Design the cover that closes the opening in a robot's shoulder link and keeps oil mist and dust off the motor and cables inside, at 5 to 40 °C and with the odd knock from a workpiece; 600 are needed a year. Measured from the joint axis on the link's flat seat, the seat has a round end of radius 85 mm that runs through hollow curves of 60 mm radius into a square tail, 136 mm wide with 24 mm corners, ending at x = 116, with M4 threads at radius 76 at ±62°, ±122° and 180°, and at (107, ±36). Between seat and cover lies a 1.5 mm foam gasket that must be squeezed by a third, and the cable bundle rises 17 mm above the seat at x = 59.

The cover needs a domed skin, screw lugs and exact gasket stops in one piece. Injection moulded PC-ABS gives all three and takes knocks.

The outline lies 3 mm inside the seat's edge, so casting scatter doesn't show as an overhang. The dome is 30 mm high over the axis and falls toward the tail. At x = 59 its inside is still about 24 mm above the seat, 7 mm clear of the cables.

The wall is 2.5 mm. Each of the seven screws stands in an open pocket on a 3 mm lug, and the pockets have 3° of draft so that the tool opens straight. Under each lug a collar 1 mm high lands on the metal seat. It stops the cover with the 1.5 mm foam at 1 mm, and keeps the screw's force out of the rim. The screws are only drawn down to this stop, with 0.5 N m: that puts about 0.6 kN on the collar's 22.6 mm², or 28 MPa. At about 1 N m it reaches 55 MPa, where the plastic yields and the collar is crushed.

The model, in FreeCAD:

```python
"""The shoulder link's cover. Z is the joint axis, and z = 0 is the underside of the rim, 1 mm above the link's seat."""

import math

import FreeCAD as App
import Part
from FreeCAD import Vector

CLEARANCE = 4.5
SPOT_FACE = 8
R, HALF, TAIL, WAIST, CORNER, DOME = 85, 68, 116, 60, 24, 30
SCREW = 4
SCREWS = ((62, 122, 180), (36,))  # angles on the round, y on the end
RIM_MARGIN = 3  # the seat stands out round its cover
COVER_STOP = 1
STOP_WALL = 1.25
COVER_WALL, COVER_END, COVER_LUG, COVER_DRAFT = 2.5, 16, 3, 3
COVER_FULLNESS, COVER_RIBS = 2.4, 44
ARCH = ((1, 0), (0.97, 0.72), (1.03, 1.24), (-1.03, 1.24), (-0.97, 0.72), (-1, 0))  # control points of the cross-section
Z = Vector(0, 0, 1)


def polar(r, angle):
    return r * math.cos(math.radians(angle)), r * math.sin(math.radians(angle))


def pear(r, half, tail, waist, corner):
    """A round end that runs through a waist into a square tail along +X: the edges of its +Y side, up to the tail's end."""
    along, share = math.sqrt((r + waist) ** 2 - (half + waist) ** 2), r / (r + waist)
    a, b = Vector(along * share, (half + waist) * share, 0), Vector(along, half, 0)
    c, d = Vector(tail - corner, half, 0), Vector(tail, half - corner, 0)
    angle = math.degrees(math.atan2(half + waist, along))
    on_round = Vector(*polar(r, (180 + angle) / 2), 0)
    in_waist = Vector(along, half + waist, 0) + Vector(*polar(waist, (angle - 270) / 2 + 0), 0)
    # the waist's arc runs from angle - 180 to -90
    on_corner = Vector(tail - corner, half - corner, 0) + Vector(*polar(corner, 45), 0)
    return [
        Part.Arc(Vector(-r, 0, 0), on_round, a).toShape(),
        Part.Arc(a, in_waist, b).toShape(),
        Part.makeLine(b, c),
        Part.Arc(c, on_corner, d).toShape(),
    ]


def rim(inset):
    """The outline of a link's side arm, drawn in by inset."""
    return pear(R - inset, HALF - inset, TAIL - inset, WAIST + inset, CORNER - inset)


def positions(edges, count):
    """Points at equal steps along the edges, without the start."""
    length = sum(e.Length for e in edges)
    points = []
    for step in range(1, count + 1):
        rest = length * step / count
        for e in edges:
            if rest <= e.Length or e is edges[-1]:
                points.append(e.valueAt(e.getParameterByLength(min(rest, e.Length))))
                break
            rest -= e.Length
    return points


def cover_screws():
    """x, y and outward angle of each rim screw."""
    inset = RIM_MARGIN + SCREW + 2
    on_round, on_end = SCREWS
    spots = [(*polar(R - inset, angle), angle) for angle in on_round] + [(TAIL - inset, y, 0) for y in on_end]
    return spots + [(x, -y, -angle) for x, y, angle in spots if angle != 180]


def arch(x, half, high, foot):
    """A cover's cross-section at x: a full arch that stands on z = foot with its draft."""
    points = [Vector(x, half * y, foot + (high - foot) * z) for y, z in ARCH]
    curve = Part.BezierCurve()
    curve.setPoles(points)
    return Part.Wire([curve.toShape(), Part.makeLine(points[-1], points[0])])


def dome(inset):
    """A cover's body, highest over the axis and falling toward its tail; it reaches just below z = 0."""
    r, tail, foot = R - RIM_MARGIN - inset, TAIL - RIM_MARGIN - inset, -1 - inset / 5
    arches = []
    for p in positions(rim(RIM_MARGIN + inset), COVER_RIBS):
        fall = min(max(p.x, 0) / (1.25 * R), 1) ** 1.4
        high = DOME * (1 - 0.2 * fall ** 2 * (3 - 2 * fall) - 0.25 * (max(p.x, 0) / TAIL) ** 2) - inset
        nose = (1 - (max(-p.x, 0) / r) ** COVER_FULLNESS) ** (1 / COVER_FULLNESS)
        end = max(1 - (tail - p.x) / (COVER_END - inset), 0)
        arches.append(arch(p.x, p.y, high * nose * math.sqrt(1 - 0.96 * end ** 2), foot))
    return Part.makeLoft(arches, True, False, False, 8)


def cover_body(inset):
    """The dome with its screw pockets; with the wall as inset, the room under it."""
    low = -2 if inset else COVER_LUG
    deep = DOME + 2
    w = (SPOT_FACE + 1 + 1.6 * inset) / 2
    top = w + deep * math.tan(math.radians(COVER_DRAFT))
    round_end = Part.makeCone(w, top, deep, Vector(0, 0, low), Z, 180)
    round_end.rotate(Vector(0, 0, 0), Z, 90)
    section = Part.makePolygon([
        Vector(0, -w, low), Vector(0, w, low), Vector(0, top, low + deep), Vector(0, -top, low + deep), Vector(0, -w, low),
    ])
    way_out = Part.Face(section).extrude(Vector(20, 0, 0))
    pocket = round_end.fuse(way_out).removeSplitter()
    body = dome(inset)
    for x, y, angle in cover_screws():
        place = App.Placement(Vector(x, y, 0), App.Rotation(Z, angle))
        body = body.cut(pocket.transformed(place.toMatrix()))
    return body


def make_cover():
    below = Part.makeBox(400, 400, 10, Vector(-200, -200, -10))
    cover = cover_body(0).cut(below).cut(cover_body(COVER_WALL))
    spots = [(x, y) for x, y, angle in cover_screws()]
    stops = [Part.makeCylinder(CLEARANCE / 2 + STOP_WALL, COVER_STOP, Vector(x, y, -COVER_STOP)) for x, y in spots]
    holes = [Part.makeCylinder(CLEARANCE / 2, 2 * COVER_LUG, Vector(x, y, -COVER_LUG)) for x, y in spots]
    return cover.multiFuse(stops).cut(holes).removeSplitter()


result = make_cover()
Part.show(result)
```
